Closing the top of a copper cold plate and carrying its two hose connections, this part is seen through a window in the server and should look finished. From the middle of the copper flow plate beneath it, x right and y rearward, it must seal a 16 mm round plenum at (0.5, -5.5) and another spanning x -7.5 to 8.5 and y 7.5 to 28.5, both 3 mm deep and proved at 18 bar, yet leave the flow plate's decorative fins open to the left of a stepped line: from x = -21 at y = 19.5 to x = -10.5 between y = 8.5 and -8, then to x = -5.5 forward of y = -18.5. Each connection, at (0.5, -5.5) and (0.5, 15.5), has a G1/4 stud up to 7 mm long and an O-ring that seals on a flat face at about 14.4 mm diameter, inside an 18 mm shoulder, and M5 taps come up through the flow plate at (34, ±33) and (-27, 38); the yearly need is 1,500.

Seven millimetres of thread sets the depth, but only at the ports. The cover is therefore 5.5 mm thick, with a 15 mm spigot 1.5 mm long under each port. The spigots hang 0.5 mm clear inside the plenums, which also keeps the threads away from the brazed joint.

Copper matches the flow plate in the furnace. The part is milled from 10 mm plate, and the ports are tapped before brazing, so no chips are shut inside.

The left edge steps round the open fins and keeps a joint about 3 mm wide or more outside the plenums. The top stays flat round each port for the O-ring. Three 5.2 mm corner holes let the M5 taps run out. The top edges are chamfered by 0.35 mm, with wider bevels along the front and rear, and the face is polished after brazing.

The model, in CadQuery:

```python
"""Cover."""

import cadquery as cq
from math import radians, tan

HALF_L, HALF_W, CORNER = 41, 38.5, 4
COVER_T = 5.5
INSIDE_R, EDGE = 2.5, 0.35
BOSS_X, BOSS_Y = 29.5, -40
LUG_X0, LUG_X1, LUG_Y = -32, -21.5, 44
BAY_X = -21
BAY_Y = 33
SHELF_X = -1.5
SHELF_Y = -28.5
SIDES = [(BOSS_X, -HALF_W, INSIDE_R), (BOSS_X + 2, BOSS_Y, 1), (HALF_L - CORNER, BOSS_Y, 0), (HALF_L, BOSS_Y + CORNER, 0),
         (HALF_L, HALF_W - CORNER, 0), (HALF_L - CORNER, HALF_W, 0),
         (LUG_X1, HALF_W, INSIDE_R), (LUG_X1 - 1, LUG_Y, 3), (LUG_X0 + 3, LUG_Y, 4), (LUG_X0, LUG_Y - 3, 0)]
STEP = [(BAY_X, 19.5, 1.5), (-10.5, 8.5, INSIDE_R), (-10.5, -8, 6), (-5.5, -18.5, 6), (-5.5, -25.5, 0.6)]
COVER = SIDES + [(LUG_X0, BAY_Y, 0.8), (BAY_X, BAY_Y, INSIDE_R), *STEP, (SHELF_X, SHELF_Y + 0.5, 3), (SHELF_X, -HALF_W, 0)]
BEVEL, BOSS_BEVEL, BEVEL_OFF, BEVEL_END = 1.2, 0.8, 1, 27.5  # on the cover's front and rear edges and its boss; each runs out in a cone
BOSS_TIP = (HALF_L - CORNER + BEVEL_OFF * tan(radians(22.5)), BOSS_Y - BEVEL_OFF)
BEVELS = [(BEVEL, (BEVEL_END, -HALF_W - BEVEL_OFF), (SHELF_X - 3, -HALF_W - BEVEL_OFF)),
          (BEVEL, (LUG_X1 + 4, HALF_W + BEVEL_OFF), (BEVEL_END, HALF_W + BEVEL_OFF)),
          (BOSS_BEVEL, (BOSS_TIP[0] + 2 * CORNER, BOSS_TIP[1] + 2 * CORNER), BOSS_TIP), (BOSS_BEVEL, BOSS_TIP, (BOSS_X + 2, BOSS_TIP[1]))]
SCREW_X = 34
SCREW_Y = 33
CORNER_D, CORNER_MOUTH = 5.2, 6.2  # the tap runs out in the cover's holes
COVER_HOLES = [(SCREW_X, -SCREW_Y), (SCREW_X, SCREW_Y), (-27, 38)]
PORT_X, INLET_Y, OUTLET_Y = 0.5, -5.5, 15.5
PORTS = [(PORT_X, INLET_Y), (PORT_X, OUTLET_Y)]
THREAD_D = 13.16
PORT_MOUTH = 13.3
SPIGOT_D, SPIGOT_H = 15, 1.5  # under each port: it hangs free in its plenum, and keeps the thread away from the braze


def outline(corners):
    """A polygon with a radius of its own at each corner."""
    points = [cq.Vector(x, y, 0) for x, y, _ in corners]
    face = cq.Face.makeFromWires(cq.Wire.makePolygon(points, close=True))
    for point, (_, _, radius) in zip(points, corners):
        if radius:
            corner = min(face.Vertices(), key=lambda v: (v.Center() - point).Length)
            face = face.fillet2D(radius, [corner])
    return face


top = cq.Workplane("XY", origin=(0, 0, COVER_T))
cover = cq.Workplane(obj=cq.Solid.extrudeLinear(outline(COVER), cq.Vector(0, 0, COVER_T)))
cover = cover.faces(">Z").edges().chamfer(EDGE)

for size, start, end in BEVELS:
    a, b = cq.Vector(*start, COVER_T), cq.Vector(*end, COVER_T)
    width = 2 * (size + BEVEL_OFF)
    bevel = (
        cq.Workplane(cq.Plane(origin=(a + b) * 0.5, xDir=b - a, normal=(0, 0, -1)))
        .slot2D((b - a).Length + width, width)
        .extrude(size + BEVEL_OFF / 2, taper=45)
    )
    cover = cover.cut(bevel)

spigots = cq.Workplane("XY").pushPoints(PORTS).circle(SPIGOT_D / 2).extrude(-SPIGOT_H)
cover = cover.union(spigots)

cover = (
    cover.copyWorkplane(top)
    .pushPoints(COVER_HOLES)
    .cskHole(CORNER_D, CORNER_MOUTH, 90)
)
cover = (
    cover.copyWorkplane(top)
    .pushPoints(PORTS)
    .cskHole(THREAD_D, PORT_MOUTH, 90)  # G1/4
)

result = cover
```
